The bobbin of a yarn winder spins on a pin fixed in a sloping wooden arm, 22 mm thick. Design the pin. Zero is the arm's face; heights run along the pin's axis, in mm.

The arm will be bored to suit, but not right through. The bobbin has two bearings. The lower is 8 × 22 × 7, with a 12.5 inner ring, and its underside must rest at height 12. The upper is 8 × 16 × 5 and occupies 47 to 52. Both slide on from above. The bobbin needs up to 0.5 of end float, and has to be kept on by something put in through its 12 mm bore, and removable the same way.

Loads: a sideways knock of 20 N at height 200, and a 30 N pull along the axis when a cake comes off. It turns slowly, about 50 turns a minute. Make 3,000 a year.

The knock gives 20 × (200 − 12) = 3,760 N·mm at the foot of the 7.95 mm journal, or 76 MPa. Free-cutting steel bar takes that easily, so I turn the pin from it and nickel-plate it.

The wood is the weaker side. An 8 mm end, 18 mm deep, would press it with almost 10 MPa; at 12 mm it is about 6.5 MPa. So the end in the arm is 12.1 mm across, knurled, and set with epoxy.

Above the face, a collar of 14 mm diameter covers the hole, then a 12 mm step, 2 mm high, touches only the bearing's inner ring at height 12. The journal runs to 52.5 mm, 0.5 mm above the upper bearing. A pan-head M5 screw seats on its end, holds the bobbin and leaves exactly that float. The thread is 12 mm deep, with 1.5 mm of steel round it where the bending is small.

CAD program (OpenSCAD, mm):

```openscad
// Bobbin pin.

$fn = 96;
eps = 0.01;

M5 = 5;
M5_PITCH = 0.8;
TIGHT = 0.1;
JOURNAL = 7.95;  // slides in the 8 mm bore of the bearings after plating
EDGE = 0.5;  // broken edges and lead-ins
ROOM = 0.5;  // the bobbin's end float, above the upper bearing
STEP_D = 12;  // bears on the inner ring only
STEP_H = 2;
FLANGE_GAP = 12;
SPINDLE_SEAT_DEPTH = 40;
PIN_D = 14;
PIN_TANG_D = 12;
PIN_TANG_L = 18;
PIN_TAP_L = 12;
PIN_DRILL_L = 16;
PIN_TOP = FLANGE_GAP + SPINDLE_SEAT_DEPTH + ROOM;  // the screw seats here and leaves the bearings their end float

// The room that a 118 degree drill leaves below z = 0.
module drilled(d, depth) {
    tip = d / 2 / tan(59);
    rotate_extrude()
        polygon([[0, eps], [d / 2, eps], [d / 2, -depth], [0, -depth - tip]]);
}

module pin() {
    tang_r = (PIN_TANG_D + TIGHT) / 2;
    rotate_extrude()
        polygon([
            [0, -PIN_TANG_L],
            [tang_r - EDGE, -PIN_TANG_L],
            [tang_r, -PIN_TANG_L + EDGE],  // knurled
            [tang_r, 0],
            [PIN_D / 2, 0],
            [PIN_D / 2, FLANGE_GAP - STEP_H],
            [STEP_D / 2, FLANGE_GAP - STEP_H],
            [STEP_D / 2, FLANGE_GAP],
            [JOURNAL / 2, FLANGE_GAP],
            [JOURNAL / 2, PIN_TOP - EDGE],
            [JOURNAL / 2 - EDGE, PIN_TOP],
            [0, PIN_TOP]
        ]);
}

difference() {
    pin();
    translate([0, 0, PIN_TOP])
        drilled(M5 - M5_PITCH, PIN_DRILL_L);
    translate([0, 0, PIN_TOP - PIN_TAP_L])
        cylinder(d = M5, h = PIN_TAP_L + eps);
}
```
